Under the bottom bar of a flying camera carrier, a domed cover over the pan drive needs closing from below. Take the pan axis as datum, with the 40 mm wide bar along y. The cover's inside is about 344 mm across at this level. A 25 mm shaft passes through the centre, and screw heads on its flange turn 3.8 mm below the bar. M5 bolts come up at x ±11, y ±34, and M4 screws at x ±11, y ±157. A motor driver board stands inside on four pressed-in M3 standoffs, at x -123 and -61, y ±45. The bar has open 20 mm holes in its underside at y ±126, where rain that has entered the frame collects. Ten a year, used outdoors.

Only 3.8 mm is free between the bar and the turning screw heads, so the floor has to be thin sheet. At 2 mm it leaves 1.8 mm of running clearance and is still thick enough to hold pressed standoffs.

A disc of 338 mm stops about 3 mm short of the cover all round. The cover drops on without catching, and water can leave at the rim.

No extra fasteners are needed: the M5 bolts and M4 screws that already pass through the bar clamp the sheet against it, through 5.5 and 4.5 mm holes. The centre hole is 27 mm, 1 mm clear of the shaft. Two 6 mm drains lie under the bar's open holes.

Laser cutting in 5052-H32 suits ten flat parts a year. The four standoff holes are reamed to 4.2 mm and kept sharp for the press fit, while rim, bore and drains have their edges broken before black anodising.

The part in build123d (millimetres):

```python
"""Pan floor."""

from build123d import *

BAR_BOLTS = [(a, b) for a in (-34, 34) for b in (-11, 11)]  # along and across the bar
BAR_SCREWS = [(a, b) for a in (-157, 157) for b in (-11, 11)]
BAR_BORE = 27
LOOM_AT = 126
DRAIN = 6
SERVO_HOLES = [(a, b) for a in (-45, 45) for b in (-31, 31)]
FLOOR_D = 338
FLOOR_T = 2
PAN_BOARD_X = -92
CLEAR = {3: 3.4, 4: 4.5, 5: 5.5}
STANDOFF_HOLE = 4.2
Z = Vector(0, 0, 1)
UP, DOWN = (Align.CENTER, Align.CENTER, Align.MIN), (Align.CENTER, Align.CENTER, Align.MAX)
BOTH = (-1, 1)


def facing(points, out):
    return [Plane(p, z_dir=out).location for p in points]


def drill(points, out, d, depth, lead=0):
    """Holes from a face that looks toward out, with a chamfer at the mouth."""
    with Locations(*facing(points, out)):
        Cylinder(d / 2, depth, align=DOWN, mode=Mode.SUBTRACT)
        if lead:
            Cone(d / 2, d / 2 + lead, lead, align=DOWN, mode=Mode.SUBTRACT)


with BuildPart() as floor:
    Cylinder(FLOOR_D / 2, FLOOR_T, align=UP)
    drill([(0, 0, FLOOR_T)], Z, BAR_BORE, FLOOR_T)
    drill([(b, a, FLOOR_T) for a, b in BAR_BOLTS], Z, CLEAR[5], FLOOR_T)
    drill([(b, a, FLOOR_T) for a, b in BAR_SCREWS], Z, CLEAR[4], FLOOR_T)
    drill([(PAN_BOARD_X + b, a, FLOOR_T) for a, b in SERVO_HOLES], Z, STANDOFF_HOLE, FLOOR_T)
    drill([(0, s * LOOM_AT, FLOOR_T) for s in BOTH], Z, DRAIN, FLOOR_T)  # lets rain out of the frame's tubes

result = floor.part
```
